This is the left side wall of a driverless stacker's body. It closes the body, braces the mast through the bulkhead, and holds the plastic cover. Measure forward from the bulkhead's rear face, and up from the floor.

- The wall joins the bulkhead at 0, the base plate's top at 165 mm height, and the front sheet's end 220 mm forward. Deck and battery shelf meet its inside.
- A small roof, 57 mm deep from the datum, ends at 1,262 mm height. Further forward, the cover's shoulder curves inward above about 1,226 mm.
- Three M5 screws hold the cover, 192 mm forward, at heights of 350, 770 and 1,180 mm.
- The wall leans in by 3° towards the front. A safety scanner's axis stands 262 mm forward, 52 mm inboard of the line of the wall's outer face there; at 35 mm forward, that face lies 64 mm outboard of the axis. In its plane, 183 mm high, it must see to within 20° of straight back.

The mast loads the wall at every lift. The truck works in damp rooms. 150 a year.

The scanner's view decides the shape. A slit 40 mm high runs in from the front edge along the base plate, from 165 to 205 mm, so the scan plane has 18 mm below it and 22 above. It ends 35 mm from the datum, which lets the scanner see to within 16° of straight back.

That leaves only a 35 mm foot, and the mast's bracing force turns the corner there. The slit therefore ends in a quarter circle of 40 mm radius, its full height. I estimate 150 MPa at that point; strain gauges must confirm it.

The wall is 5 mm S235, laser-cut flat, welded in and painted with the body against the damp. Five millimetres also gives an M5 thread six turns, so the cover needs no nuts. The threads are tapped after welding. The top stops at 1,225 mm under the cover's shoulder, and an ear at the rear rises to 1,262 mm to meet the roof.

CAD program (CadQuery, mm):

```python
"""Left flank, drawn flat from its outer face. x runs to the rear, with the bulkhead's rear face at x = -180; y runs up from the floor."""

import cadquery as cq

RAIL_H = 120
MAST_Y = -120
MAST_FRONT = MAST_Y - RAIL_H / 2
COVER_SCREW_Y, COVER_SCREW_Z = -372, (350, 770, 1180)
FLANK_T, FLANK_FRONT, FLANK_TOP, EAR_Y, EAR_TOP = 5, -400, 1225, -237, 1262
SLIT_END, SLIT_TOP = -215, 205  # the front scanners look back along the sides under the flanks
SLIT_R = 40  # the flanks brace the mast, so each slit ends in a quarter circle
BASE_TOP = 165


def flank_blank():
    return (
        cq.Workplane("XY")
        .moveTo(MAST_FRONT, BASE_TOP)
        .vLineTo(EAR_TOP)
        .hLineTo(EAR_Y)
        .vLineTo(FLANK_TOP)
        .hLineTo(FLANK_FRONT)
        .vLineTo(SLIT_TOP)
        .hLineTo(SLIT_END - SLIT_R)
        .radiusArc((SLIT_END, SLIT_TOP - SLIT_R), SLIT_R)
        .close()
    )


plate = (
    flank_blank()
    .extrude(FLANK_T)
    .faces(">Z")
    .workplane(origin=(0, 0, FLANK_T))
    .pushPoints([(COVER_SCREW_Y, z) for z in COVER_SCREW_Z])
    .hole(5)
)

result = plate
```
